Each wheel of a climbing robot turns on a short axle beside its motor or encoder. This part carries the axle's bearings, so that the motor's own shaft bears no wheel load. Distances run along the axle from the motor's mounting face.

- Mounting plate: from 0 to 8 mm, with a 36.3 mm hole and four 4.5 mm holes on a 60 mm circle. M4 screws come through motor and plate.
- Motor pilot: 32 mm across, 3 mm long; it must be centred on the axle.
- Bearings: two sealed 6804 (20 × 32 × 7), at 17 to 24 and 46 to 53 mm. Their inner rings are pressed on the axle, so the outer rings must slide in.
- Wheel: middle plane at 39 mm. Its rim turns from 15 mm onward, 83 mm inside. The axle's flange starts at 54 mm.
- Load: 640 N radially and 150 N of pull in the wheel's middle plane.
- Wet sawdust; 120 a year.

Both bearings and the motor's pilot must share one axis, which makes this a turned part, in 6061-T6. It reaches from 0.5 to 53 mm.

A 32 H7 bore enters from the motor's end and serves twice: it centres the pilot and then seats the first bearing. The second seat is bored from the other end. A rib with a 29 mm bore separates them and gives each a shoulder. The wheel's middle plane falls between the bearings, so neither is overhung.

The body is 36 mm across, with 2 mm of wall over the seats. Where it leaves the flange, 657 N × 25 mm = 16 N m bends a section of 1,720 mm³: 9.5 MPa.

The flange is 6 mm thick, from 8 to 14 mm, and stops 1 mm short of the turning rim. It is milled to 52 mm square and has four M4 threads, so no nuts are needed inside the wheel.

The model, in OpenSCAD:

```openscad
// Axle housing. The axle lies along z, with the wheel's middle plane at z = 0 and the motor's mounting face at z = -39.

$fn = 180;
eps = 0.01;

lead_in = 0.4;  // chamfer at bores and seats
wheel_bearing = [20, 32, 7];  // 6804
wheel_bearing_z = [-22, 7];
housing_d = 36;
housing_flange = 70;
housing_flange_t = 6;
housing_spigot = 36;
motor_pcd = 60;
motor_square = 52;
yoke_t = 8;
yoke_y = -39;
bearing_rib = 29;

module bolt_circle(d) {
    for (k = [0:3])
        rotate([0, 0, 45 + 90 * k])
            translate([d / 2, 0, 0])
                children();
}

module hole(d, depth) {
    translate([0, 0, -depth - eps])
        cylinder(d = d, h = depth + 2 * eps);
}

module axle_housing_profile() {
    seat = wheel_bearing[1] / 2;  // H7: the outer rings slide in
    rib = bearing_rib / 2;
    e = lead_in;
    face = yoke_y + yoke_t;
    back = yoke_y + 0.5;
    end = wheel_bearing_z[1] + wheel_bearing[2];
    spigot = housing_spigot / 2;
    r = housing_d / 2;
    flange_r = housing_flange / 2;

    polygon([
        [seat + e, back],
        [spigot - e, back],
        [spigot, back + e],
        [spigot, face],
        [flange_r, face],
        [flange_r, face + housing_flange_t - e],
        [flange_r - e, face + housing_flange_t],
        [r, face + housing_flange_t],
        [r, end - e],
        [r - e, end],
        [seat + e, end],
        [seat, end - e],
        [seat, wheel_bearing_z[1]],
        [rib, wheel_bearing_z[1]],
        [rib, wheel_bearing_z[0] + wheel_bearing[2]],
        [seat, wheel_bearing_z[0] + wheel_bearing[2]],
        [seat, back + e]
    ]);
}

module housing() {
    difference() {
        intersection() {
            rotate_extrude() axle_housing_profile();
            cube([motor_square, motor_square, -2 * yoke_y], center = true);
        }
        translate([0, 0, yoke_y + yoke_t + housing_flange_t])
            bolt_circle(motor_pcd)
                hole(4, housing_flange_t);
    }
}

housing();
```
